A small motor lies in a cradle on a gearbox. This part holds it there, and a club member must be able to take it off by hand. Distances run from the motor's rear face toward the gearbox, and sideways from its axis.

- Motor rear: 15 mm over its flats, with a round boss 10 mm across and 2.2 mm high. The spindle sticks out 3.4 mm and turns.
- Two solder tags on one flat, 3 mm from the rear face. Their solder leaves 9.3 mm between them.
- Cradle: outer faces 8.7 mm from the axis, starting 13.2 mm from the rear face.
- One lug on each face, 5 mm wide and 2.3 mm high, with its square catching face 20.2 mm from the rear and a ramp toward the motor's tail.
- Load: 20 N hand pull on the motor.
- 3,000 a year.

A soft U-shaped band that snaps over both lugs needs no tool and no screw. LDPE bends far enough to ride up the ramps, and the part moulds in one shot, with slides for the windows.

The band is 1.1 mm thick, and the lugs stand 1.2 mm above it once it drops behind them. Each window is 6 × 6.6 mm, and its far edge meets the lug's catching face without slack. The ends widen to 11.4 mm to keep 2.7 mm beside the window.

Under 20 N each side carries 10 N. The 2.4 mm bridge behind the lug then bends at about 7 MPa, close to LDPE's yield, so the pull needs a test.

Near the motor's rear the band narrows to 9 mm, which just passes between the soldered tags. A ring 15.4 mm across with a 10.3 mm hole centres on the boss and leaves the spindle free.

The part in CadQuery (millimetres):

```python
"""Motor strap.

Values named _X run from the gearbox's output shaft toward the motor's rear, which lies at MOTOR_END_X.
The part itself is drawn from the motor's rear face, with z away from the gearbox, so the band's sides run to -z.
"""

import math
import cadquery as cq

DRAFT = 0.6
CRADLE_HALF = 8.7
LUG_X = 30
MOTOR_X = 25.2
MOTOR_FLATS = 15
MOTOR_L = 25
MOTOR_END_X = MOTOR_X + MOTOR_L
TAIL_D = 10
STRAP_T, STRAP_W, STRAP_EYE_W, STRAP_RING_D, STRAP_BEND = 1.1, 9, 11.4, 15.4, 3.4
STRAP_END_X, STRAP_EYE_X, STRAP_WINDOW, STRAP_CORNER = 27.6, 39, (6, 6.6), 1.5


def lean(height):
    return height * math.tan(math.radians(DRAFT))


eye_z, end_z = STRAP_EYE_X - MOTOR_END_X, STRAP_END_X - MOTOR_END_X


def strap_band():
    """A U that closes in from the cradle onto the motor's rear; the origin is on the rear face."""
    hug = MOTOR_FLATS / 2 + 0.3
    return (
        cq.Workplane("XZ")
        .polyline([(0, 0), (hug, 0), (CRADLE_HALF, eye_z), (CRADLE_HALF + lean(10), end_z), (CRADLE_HALF + STRAP_T + lean(15), end_z),
                   (CRADLE_HALF + STRAP_T, eye_z), (hug + STRAP_T - 0.1, STRAP_T), (0, STRAP_T)])
        .close()
        .extrude(STRAP_RING_D, both=True)
        .edges(cq.selectors.NearestToPointSelector((hug, 0, 0)))
        .fillet(STRAP_BEND - STRAP_T)
        .edges(cq.selectors.NearestToPointSelector((hug + STRAP_T, 0, STRAP_T)))
        .fillet(STRAP_BEND)
        .mirror("YZ", union=True)
    )


def strap_window():
    return (
        cq.Workplane("YZ")
        .center(0, LUG_X - MOTOR_END_X + STRAP_WINDOW[1] / 2)
        .rect(*STRAP_WINDOW)
        .extrude(STRAP_RING_D, both=True)
        .edges("|X")
        .fillet(0.4)
    )


edge = [(STRAP_EYE_W / 2, end_z), (STRAP_EYE_W / 2 - lean(10), eye_z - 1), (STRAP_W / 2 + lean(10), eye_z + 1), (STRAP_W / 2, STRAP_T)]
side_view = (
    cq.Workplane("YZ")
    .polyline(edge + [(-y, z) for y, z in edge[::-1]])
    .close()
    .extrude(STRAP_RING_D, both=True)
    .edges("|X and <Z")
    .fillet(STRAP_CORNER)
)
ring = cq.Workplane("XY").circle(STRAP_RING_D / 2).extrude(STRAP_BEND, both=True)

strap = (
    strap_band()
    .intersect(side_view.union(ring))
    .cut(strap_window())
    .copyWorkplane(cq.Workplane("XY", origin=(0, 0, STRAP_T)))
    .hole(TAIL_D + 0.3)
)

result = strap
```
